Lower body half of a spray-washing drone; it keeps water off the electronics and carries no flight load. 150 a year. Datum: body centre at the belly plane, x right, y forward, bearings from x, mm.

- Inside: frame disc Ø322, 27–30 up.
- Arm sleeves at 60°, 120°, 240°, 300°; axes start 50.8 up and rise 4°. Seats taper Ø44.9–42.8, 331–343 out.
- Stub caps at 0° and 180°, same rise: Ø58.1–53.8, 210–228 out.
- The upper half meets it along these axes.
- Passing through: leg sockets Ø20 (±107,±98); anchor Ø25 (0,-55); spacers Ø10 (±11,31), (±16,66), (±16,130); connectors Ø20 (-13,-90), Ø8 (18,-90), Ø12 (-38,-15), (-38,64); rangefinder screws M3 (28,64), (48,64), lead (38,64).
- Bunged Ø9 screwdriver access: (±60,±42), (110,-72), (132,-66).
- Air to ducts 44×81 at (-113,13) and 44×66 at (62,0).

A wide, shallow shell that carries no load suits thermoformed ABS with a 2 mm wall: one single-sided tool, then a router for the edge and holes.

The joint decides whether it comes off that tool. I split the body on the shallow cone through the arm axes. At a radius of 190 mm that cone is 64 mm up, and I put the body's widest point there. Everything below it narrows towards the belly, and each arm socket and stub becomes an open half-cone with no undercut.

The belly is flat out to a radius of about 105 mm and then flares past the frame disc. The sockets taper from 41 to 23.5 mm radius and blend into the body with 16 mm outside radii, so the sheet isn't drawn into sharp corners.

Holes for the spacers, leg sockets and anchor are 1.5 mm over size, for sealant: Ø11.5, Ø21.5 and Ø26.5. That is 0.75 mm all round. A routed hole in formed ABS can stray by about 0.4 mm, and at the leg sockets, 145 mm out, free ABS grows 0.25 mm more than the aluminium frame over 30 °C, so up to 0.65 mm is used up there. Holes 0.3 mm over size would leave only 0.15 mm all round, 0.5 mm too little, and the sockets could foul the shell. Under each duct I cut five slots, 5 mm wide at 8 mm pitch, and none elsewhere, so wet air can enter only the ducts.

The part in CadQuery (millimetres):

```python
"""Lower shell. z = 0 is the ground; the brief's datum, the belly plane, is at z = 180."""

import math
import cadquery as cq

ARMS = (240, 300, 60, 120)  # bearings of the arms: near left, near right, far right, far left
STUBS = (180, 0)
DIHEDRAL = 4
RISE = math.tan(math.radians(DIHEDRAL))
BELLY_Z = 180  # the tether's plugs and the hose hang free of the ground under it
FRAME_R, FRAME_Z = 132, BELLY_Z + 60  # an arm's axis midway between its saddles
AXIS_Z = FRAME_Z - FRAME_R * RISE  # where the arms' axes meet
WALL = 2
BELLY_CUT, BOND_GAP = 26, 1.5  # how far up the belly's holes are cut, and how much over size they are round the frame's posts, for stray, growth and sealant
FLANK = [(r, BELLY_Z + z) for r, z in ((105, 0), (132, 5.5), (155, 18), (173, 32), (186, 48), (190, 64), (185, 89), (170, 112), (140, 137), (100, 156), (50, 168), (0, 172))]
ROOT_S, BLEND = 140, 16  # the cones start inside the hull, and blend into it
SOCKET = (41, 343, 23.5)  # root radius, length along the arm, mouth radius
STUB = (39.5, 228, 29)
VENT_PITCH, VENTS, VENT_W = 8, 5, 5  # slots in the belly, under each duct only
SPACER_D = 10
DRIVER_D = 9
CONVERTER_SCREWS = [(x, y) for x in (-60, 60) for y in (-42, 42)]
CONTACTOR_SCREWS = [(110, -72), (132, -66)]
DUCT_LAND = 4
DUCT_AT = (-113, 13)
DUCT = (44, 81)
OUTLET_AT, OUTLET = (62, 0), (44, 66)  # outlet duct
LEG_AT = (107, 98)
LEG_SOCKET_D = 20
ANCHOR_AT = (0, -55)
ANCHOR_D = 25
INLET_AT = (-13, -90)
INLET_D = 20
FIBRE_AT = (18, -90)
FIBRE_D = 8
GLAND_AT = (-38, -15)
BREATHER_AT = (-38, 64)
GLAND_D = 12
RANGER_AT = (38, 64)
RANGER_SCREW_X = 10
CLAMP_Y = (66, 130)
CLAMP_SCREW_X = 16
VALVE_Y = 37
VALVE_BOLT = (11, -6)
CLEAR = {3: 3.4, 4: 4.5, 5: 5.5}  # clearance holes
ENDS = (1, -1)


def socket_frame(bearing):
    """x runs out along a socket from the middle of the aircraft."""
    return cq.Location((0, 0, 0), (0, 0, 1), bearing) * cq.Location((0, 0, AXIS_Z), (0, 1, 0), -DIHEDRAL)


LEG_SPOTS = [(side * LEG_AT[0], end * LEG_AT[1]) for end in ENDS for side in ENDS]
VALVE_HANGERS = [(side * VALVE_BOLT[0], VALVE_Y + VALVE_BOLT[1]) for side in ENDS]
CLAMP_HANGERS = [(side * CLAMP_SCREW_X, y) for y in CLAMP_Y for side in ENDS]
HANGERS = VALVE_HANGERS + CLAMP_HANGERS
RANGER_SCREWS = [(RANGER_AT[0] + x, RANGER_AT[1]) for x in (-RANGER_SCREW_X, RANGER_SCREW_X)]
VENT_BANKS = [(at, size[1] - 2 * DUCT_LAND) for at, size in ((DUCT_AT, DUCT), (OUTLET_AT, OUTLET))]  # middle, and length of the slots
DRIVER_HOLES = CONVERTER_SCREWS + CONTACTOR_SCREWS
BELLY_HOLES = [
    (HANGERS, SPACER_D + BOND_GAP), (DRIVER_HOLES, DRIVER_D), (RANGER_SCREWS, CLEAR[3]), ([RANGER_AT], 5), (LEG_SPOTS, LEG_SOCKET_D + BOND_GAP),
    ([ANCHOR_AT], ANCHOR_D + BOND_GAP), ([INLET_AT], INLET_D + 0.4), ([FIBRE_AT], FIBRE_D + 0.4), ([GLAND_AT, BREATHER_AT], GLAND_D + 0.4),
]
BETWEEN = math.radians(30)
BETWEEN_SOCKETS = cq.Plane(
    origin=(0, 0, 0),
    xDir=(math.cos(BETWEEN), math.sin(BETWEEN), 0),
    normal=(math.sin(BETWEEN), -math.cos(BETWEEN), 0),
)


def dome(inset):
    """The round body, or the room inside it."""
    flank = cq.Edge.makeSpline(
        [cq.Vector(r, 0, z) for r, z in FLANK],
        tangents=[cq.Vector(1, 0, 0), cq.Vector(-1, 0, 0)],
        scale=False,
    )
    points = [flank.positionAt(k / 24) + flank.tangentAt(k / 24).cross(cq.Vector(0, 1, 0)) * inset for k in range(25)]
    points = [(round(p.x, 6), p.z) for p in points]
    return (
        cq.Workplane(BETWEEN_SOCKETS)
        .moveTo(0, points[0][1])
        .lineTo(*points[0])
        .spline(points[1:], tangents=[(1, 0), (-1, 0)], scale=False, includeCurrent=True)
        .close()
        .revolve(360, (0, 0, 0), (0, 1, 0))
    )


def cone_radius(cone, s):
    root, length, mouth = cone
    return root + (mouth - root) * (s - ROOT_S) / (length - ROOT_S)


def skin(inset, past=0):
    """The dome with four sockets and two stubs, which run on by past."""
    body = dome(inset)
    for bearing in ARMS + STUBS:
        cone = STUB if bearing in STUBS else SOCKET
        end = cone[1] + past
        place = (
            socket_frame(bearing)
            * cq.Location((ROOT_S, 0, 0), (0, 1, 0), 90)
            * cq.Location((0, 0, 0), (0, 0, 1), 180)
        )
        socket = cq.Solid.makeCone(cone[0] - inset, cone_radius(cone, end) - inset, end - ROOT_S)
        body = body.union(cq.Workplane(obj=socket.moved(place)))
    return body.faces("%CONE").edges("%BSPLINE").fillet(BLEND + inset)


def under_seam(lift=0):
    """All that lies below the joint of the shell's halves, a cone through the sockets' axes."""
    return (
        cq.Workplane(BETWEEN_SOCKETS)
        .polyline([(0, 0), (420, 0), (420, AXIS_Z + lift + 420 * RISE), (60, AXIS_Z + lift + 60 * RISE), (0, AXIS_Z + lift + 60 * RISE)])
        .close()
        .revolve(360, (0, 0, 0), (0, 1, 0))
    )


shell = skin(0).intersect(under_seam())
shell = shell.cut(skin(WALL, 1).intersect(under_seam(1)))

for spots, diameter in BELLY_HOLES:
    holes = (
        cq.Workplane("XY", origin=(0, 0, BELLY_Z - 1))
        .pushPoints(spots)
        .circle(diameter / 2)
        .extrude(BELLY_CUT)
    )
    shell = shell.cut(holes)

for middle, length in VENT_BANKS:
    slots = (
        cq.Workplane("XY", origin=(middle[0], middle[1], BELLY_Z - 1))
        .rarray(VENT_PITCH, 1, VENTS, 1)
        .slot2D(length, VENT_W, 90)
        .extrude(BELLY_CUT)
    )
    shell = shell.cut(slots)

result = shell
```
